Pneumatic tyres drive a robot's rubber track from inside by friction alone. Guides on the belt's inner face must keep the tyres from walking off it when the robot turns on the spot.
- Tyre: 88 mm wide, running on the belt's middle.
- Belt: 120 mm wide and 8 mm thick, bending round the wheels at 148.5 mm inner radius.
- Fixing: four 4 mm rivets in a row across the belt, 13 and 36 mm either side of its middle. The tyre rolls over them.
- Side load: 550 N from the tyre on one side of one guide, 33 mm above the belt.
- Nothing may stand out past the belt's edges.
- Wet grit and road salt.
- 28 on each of two tracks, so 1,400 a year.

The tyre needs a wall on both sides, so each guide is a U bent from 19 × 3 mm strip. Its legs are 93 mm apart inside, which leaves the tyre 2.5 mm a side. Above 33 mm they flare out 5 mm each to lead it back in, and their tips stay 5.5 mm inside the belt's edge.

The side load sets the material: 550 N × 31.5 mm over 28.5 mm³ is about 610 MPa at the bend. Mild steel would fold. I form C45 while it is soft, round a 4 mm radius, then harden it and temper it to 40 to 43 HRC, where it yields at about 1,100 MPa. In its usual temper it yields at 490 MPa and would fold too. A zinc flake coat keeps the salt off; electroplating could make steel this hard brittle.

The outer rivet holes set the thickness. Nearly the whole moment reaches them, and the countersunk section there has only 19.9 mm³: up to 870 MPa, about 21% under the yield point. In 2.5 mm strip it would have 13.7 mm³ and see up to 1,280 MPa, about 16% over the yield point.

The strip is narrow because the belt curves under it: over 19 mm the gap is only 0.3 mm. The rivet holes are countersunk on the tyre's side, so the closed rivets lie flush. Strip needs no die, even for 1,400 pieces.

The model, in CadQuery:

```python
"""Tyre guide. Hardened and tempered: a leg bears 550 N at its knee."""

import math

import cadquery as cq

GUIDE_W = 19
GUIDE_T = 3  # 2.5 would yield at the outer rivet holes
GUIDE_R = 4
GUIDE_HALF, GUIDE_KNEE, GUIDE_H, GUIDE_FLARE = 49.5, 33, 56, 5
RIVET_HOLE = 4.3
RIVET_SINK = 7  # the rivets are closed flush toward the tyres
RIVETS_X = (-36, -13, 13, 36)  # the outer pair lies inside the guide's legs

lean = math.atan2(GUIDE_FLARE, GUIDE_H - GUIDE_KNEE)

# One leg's corners (x, z): up its outer face, down its inner face
foot_out = (GUIDE_HALF, 0)
knee_out = (GUIDE_HALF, GUIDE_KNEE)
tip_out = (GUIDE_HALF + GUIDE_FLARE, GUIDE_H)
tip_in = (tip_out[0] - GUIDE_T * math.cos(lean), GUIDE_H + GUIDE_T * math.sin(lean))
knee_in = (GUIDE_HALF - GUIDE_T, GUIDE_KNEE + GUIDE_T * math.tan(lean / 2))
foot_in = (GUIDE_HALF - GUIDE_T, GUIDE_T)
GUIDE_LEG = [foot_out, knee_out, tip_out, tip_in, knee_in, foot_in]

guide = (
    cq.Workplane("XZ")
    .polyline(GUIDE_LEG + [(-x, z) for x, z in reversed(GUIDE_LEG)])
    .close()
    .extrude(GUIDE_W / 2, both=True)
)

# Each bend has GUIDE_R on its hollow side and GUIDE_R + GUIDE_T on the other
for (x, z), radius in [
    (foot_out, GUIDE_R + GUIDE_T),
    (foot_in, GUIDE_R),
    (knee_out, GUIDE_R),
    (knee_in, GUIDE_R + GUIDE_T),
]:
    for side in (-1, 1):
        corner = cq.selectors.NearestToPointSelector((side * x, 0, z))
        guide = guide.edges(corner).fillet(radius)

result = (
    guide.copyWorkplane(cq.Workplane("XY", origin=(0, 0, GUIDE_T)))
    .pushPoints([(x, 0) for x in RIVETS_X])
    .cskHole(RIVET_HOLE, RIVET_SINK, 90)
)
```
